Closing the cable end of a flat wing servo, this part meets a middle housing of 30 x 10 mm outside and 8.2 mm inside height; sizes run from the centre of that joint, with Z toward the cable. It must take a motor at X -7.6 (11.9 mm round, 9.9 over flats, ending at Z 6.9 with tags to 8.6), a 0.8 mm circuit board from X -0.5 to 14, 1.1 mm below mid-plane and ending at Z 6.9, and a rubber grommet at X 10 with a 6 x 2.6 mm outer lip and a 5 x 1.9 mm waist, 0.8 mm long. Four 1.4 mm screws at 27 x 7 mm clamp it, with 2.9 mm heads seated at Z 8; two 2 mm wing screws at X ±18.25, Z 5 each put up to 26 N across it; the place is dry, either broad face may lie down, and 10,000 are needed a year.

It is a deep cap with its own mountings, so I mould it in PA6-GF30, with the inside drawn toward the joint.

The pocket is 7.1 mm deep and leaves the motor 0.2 mm lengthwise. Beyond it a room for tags and wires runs to a 1 mm end wall. The motor fills the thickness, so 7.6 mm windows open both broad faces.

The tabs are 2 mm thick and 10 mm long, at mid-thickness so that either face can lie down. At the root, 26 N gives 6 x 26 x 3.25 / (10 x 2²) = 13 MPa. Slots of 2.6 x 7 mm leave a 2 mm screw 5 mm of adjustment.

The cable exit narrows to a throat behind the wall, which traps the grommet between its lips. Tongues 0.65 mm thick and 1.2 mm long enter the middle housing with 0.05 mm play. The screw heads sink into 3.4 mm recesses. The moulding gate stands in a dimple, so its pip does not project.

The part in CadQuery (millimetres):

```python
"""Rear case. Origin at the rear seam; Z points to the cable end."""

from math import atan2, degrees, hypot, radians, tan
import cadquery as cq

case_w = 30
case_t = 10
axis_z = case_t / 2
rear_seam_y = 10.5
rear_l = rear_seam_y
corner_r = 1
rear_chamfer = 0.45
seam_chamfer = 0.08
side_draft, core_draft = 1, 0.55
tab_span, tab_l, tab_t, tab_r, tab_edge_r, tab_root_r, tab_inset = 42, 10, 2, 1, 0.2, 0.3, 0.5
slot_span, slot_l, slot_w = 36.5, 7, 2.6
window_w = 7.6
exit_x, exit_w, exit_h = 10, 6, 2.6
gate_dimple_d, gate_dimple_deep, gate_d = 1.9, 0.3, 0.9
screw_dx, screw_dz, screw_seat_y = 27, 7, 2.5
screw_recess_d, screw_recess_out = 3.4, 0.1
screw_hole_d = 1.55
screw_boss_d = 3.1
lead_in, part_play, inside_r, stack_play = 0.3, 0.03, 0.3, 0.2  # stack_play: lengthwise, where two mouldings shut a piece in
bay_wall = 0.9
side_wall = 1.4
rear_wall = 1
tongue_t, tongue_l, tongue_play = 0.7, 1.2, 0.05
rib_t = 0.8
rib_xs = (2.5, 10.2)
boss_wall = 0.9
wire_pass_h, tag_room_w, tag_room_h, tag_room_x, recess_wall, ledge_w = 5, 7.8, 7.4, -12.6, 0.65, 0.15
groove_w, groove_play = 1.1, 0.2
motor_x = -7.6
motor_d = 11.9
motor_face_y, can_l, cap_l = 24, 19, 1.4
motor_rear_y = motor_face_y - can_l - cap_l
ledge_y = motor_rear_y - stack_play
motor_pocket_d, divider_t = motor_d + 0.2, 1.4
board_t = 0.8
main_board_xs = (-0.5, 14)
main_board_z = 3.5
groove_drop = axis_z - main_board_z - board_t / 2
throat_w, throat_h, throat_l = 5, 1.9, 0.8  # behind the cable exit, between the grommet's two lips
grommet_lip = 0.8


def level(z):
    return cq.Workplane("XY", origin=(0, 0, z))


def screw_places(out=0):
    x, y = screw_dx / 2 + out, screw_dz / 2 + out
    return [(-x, -y), (-x, y), (x, -y), (x, y)]


def rise(length):
    """What a core's draft adds to a side over this length."""
    return length * tan(radians(core_draft))


def strip(sketch, x0, x1, height, y=0):
    """A rectangle from x0 to x1, added to the sketch."""
    return sketch.push([((x0 + x1) / 2, y)]).rect(x1 - x0, height).reset()


def case_section():
    """The case's outline; its narrow sides lean in from the middle, where the slides part."""
    lean = case_t / 2 * tan(radians(side_draft))
    half = [(case_w / 2 - lean, -case_t / 2), (case_w / 2, 0), (case_w / 2 - lean, case_t / 2)]
    return (
        cq.Sketch()
        .polygon([*half, *[(-x, -y) for x, y in half], half[0]])
        .vertices(">Y or <Y")
        .fillet(corner_r)
        .reset()
    )


def tab_pair(z):
    """Two slotted mounting tabs, centred at z."""
    tabs = (
        cq.Workplane("XZ", origin=(0, 0, z))
        .box(tab_span, tab_l, tab_t)
        .edges("|Y")
        .fillet(tab_r)
    )
    slots = (
        cq.Workplane("XZ", origin=(0, tab_t, z))
        .pushPoints([(-slot_span / 2, 0), (slot_span / 2, 0)])
        .slot2D(slot_l, slot_w, 90)
        .extrude(2 * tab_t)
    )
    tabs = tabs.cut(slots).faces("|Y").edges().fillet(tab_edge_r)
    # Blends into the case's sides
    root_l = tab_l - 2 * tab_edge_r
    roots = (
        level(z - root_l / 2)
        .placeSketch(case_section())
        .extrude(root_l)
        .union(level(z).box(case_w + 4 * tab_root_r, tab_t, root_l))
        .edges("|Z")
        .filter(lambda e: abs(e.Center().x) < case_w / 2 and abs(e.Center().y) < tab_t)
        .fillet(tab_root_r)
    )
    return tabs.union(roots)


def motor_pocket(deep):
    """The motor's pocket from a seam, with its windows, and open to the two screw ways beside it."""
    pocket = (
        level(0)
        .center(motor_x, 0)
        .circle(motor_pocket_d / 2 + rise(deep) / 2)
        .extrude(deep, taper=core_draft)
    )
    way_w = screw_hole_d + 2 * rise(deep)
    for side in (-1, 1):
        x, y = -screw_dx / 2, side * screw_dz / 2
        way = (
            level(0)
            .center((motor_x + x) / 2, y / 2)
            .slot2D(hypot(x - motor_x, y) + way_w, way_w, degrees(atan2(y, x - motor_x)))
            .extrude(deep, taper=core_draft)
        )
        pocket = pocket.union(way)
    windows = level(0).center(motor_x, 0).box(window_w, 2 * case_t, deep, centered=(True, True, False))
    return pocket.union(windows)


def bay_outline(less=0):
    """The room for the boards at the rear seam."""
    return (
        strip(cq.Sketch(), motor_x, case_w / 2 - side_wall - less, case_t - 2 * (bay_wall + less))
        .push([(motor_x, 0)])
        .circle(motor_pocket_d / 2 + divider_t + less, mode="s")
        .reset()
        .push(screw_places())
        .circle(screw_boss_d / 2 + less, mode="s")
        .reset()
        .clean()
    )


def groove_mouth(y):
    """The lead-in of the main board's grooves at a seam, to be subtracted."""
    (x0, x1), half = main_board_xs, groove_w / 2
    return (
        cq.Workplane("YZ", origin=(x0 - groove_play / 2, 0, 0))
        .polyline([
            (y - half - lead_in, 0),
            (y + half + lead_in, 0),
            (y + half - lead_in / 2, 3 * lead_in),
            (y - half + lead_in / 2, 3 * lead_in),
        ])
        .close()
        .extrude(x1 - x0 + groove_play)
    )


ledge = rear_seam_y - ledge_y
bay_h = case_t - 2 * (bay_wall + tongue_t)

case = (
    level(0)
    .placeSketch(case_section())
    .extrude(rear_l)
    .faces(">Z").edges().chamfer(rear_chamfer)
    .faces("<Z").edges().chamfer(seam_chamfer)
)
case = case.union(tab_pair(rear_l - tab_inset - tab_l / 2))
case = case.cut(motor_pocket(ledge))

# Board bay with its groove, open to the motor for the wires
bay = bay_outline().rect(case_w, bay_h, mode="i")
bay = strip(bay, motor_x, rib_xs[0], wire_pass_h)
bay = strip(bay, rib_xs[0], main_board_xs[1] + groove_play, groove_w, -groove_drop).clean()
case = case.cut(level(0).placeSketch(bay).extrude(ledge, taper=core_draft))
case = case.cut(groove_mouth(-groove_drop))

# Room for the motor's tags, the wires and the grommet
room = strip(cq.Sketch(), tag_room_x, case_w / 2 - side_wall - ledge_w, wire_pass_h - 2 * ledge_w)
room = strip(room, motor_x - tag_room_w / 2, motor_x + tag_room_w / 2, tag_room_h)
room = strip(room, 0, screw_dx / 2 - screw_boss_d / 2, bay_h - 2 * ledge_w)
room = (
    room.push(screw_places(screw_recess_out))
    .circle(screw_recess_d / 2 + recess_wall, mode="s")
    .reset()
    .clean()
)
case = case.cut(level(ledge).placeSketch(room).extrude(rear_l - rear_wall - ledge, taper=core_draft))

# Pad for the throat, and two ribs that keep the grommet from tipping
pad = (
    strip(cq.Sketch(), exit_x - exit_w / 2 - boss_wall, case_w / 2 - side_wall, bay_h)
    .push(screw_places(screw_recess_out))
    .circle(screw_recess_d / 2 + recess_wall / 2, mode="s")
    .reset()
    .clean()
)
case = case.union(level(rear_l - rear_wall).placeSketch(pad).extrude(-throat_l))
ribs = strip(cq.Sketch(), exit_x - rib_t - lead_in, exit_x - lead_in, bay_h).rect(
    case_w, throat_h + 2 * (grommet_lip + part_play), mode="s"
)
case = case.union(level(rear_l - rear_wall).placeSketch(ribs).extrude(rear_wall - ledge_y))

# Tongues that locate the middle case
tongues = (
    bay_outline(tongue_play)
    .vertices(">Y or <Y or >X")
    .fillet(inside_r)
    .reset()
    .rect(case_w, bay_h, mode="s")
)
case = case.union(level(0).placeSketch(tongues).extrude(-tongue_l))
case = case.faces("<Z").edges("|X").edges(">Y or <Y").chamfer(lead_in / 2)

# Cable exit and throat
case = case.cut(level(rear_l).center(exit_x, 0).slot2D(exit_w, exit_h).extrude(-rear_wall))
case = case.cut(level(rear_l - rear_wall).center(exit_x, 0).slot2D(throat_w, throat_h).extrude(-throat_l))

# Screw holes and recesses
case = case.cut(
    level(0)
    .pushPoints(screw_places())
    .circle(screw_hole_d / 2 + rise(ledge))
    .extrude(ledge, taper=core_draft)
)
case = case.cut(level(0).pushPoints(screw_places()).circle(screw_hole_d / 2).extrude(rear_l))
case = case.cut(
    level(rear_l)
    .pushPoints(screw_places(screw_recess_out))
    .circle(screw_recess_d / 2)
    .extrude(-screw_seat_y)
)

# The gate's pip stands in a dimple
dimple = cq.Solid.makeCone(
    gate_dimple_d / 2 - gate_dimple_deep / 2,
    gate_dimple_d / 2,
    gate_dimple_deep,
    pnt=cq.Vector(0, 0, rear_l - gate_dimple_deep),
)
case = case.cut(cq.Workplane(obj=dimple))
case = case.union(level(rear_l).circle(gate_d / 2).extrude(-gate_dimple_deep))

result = case
```
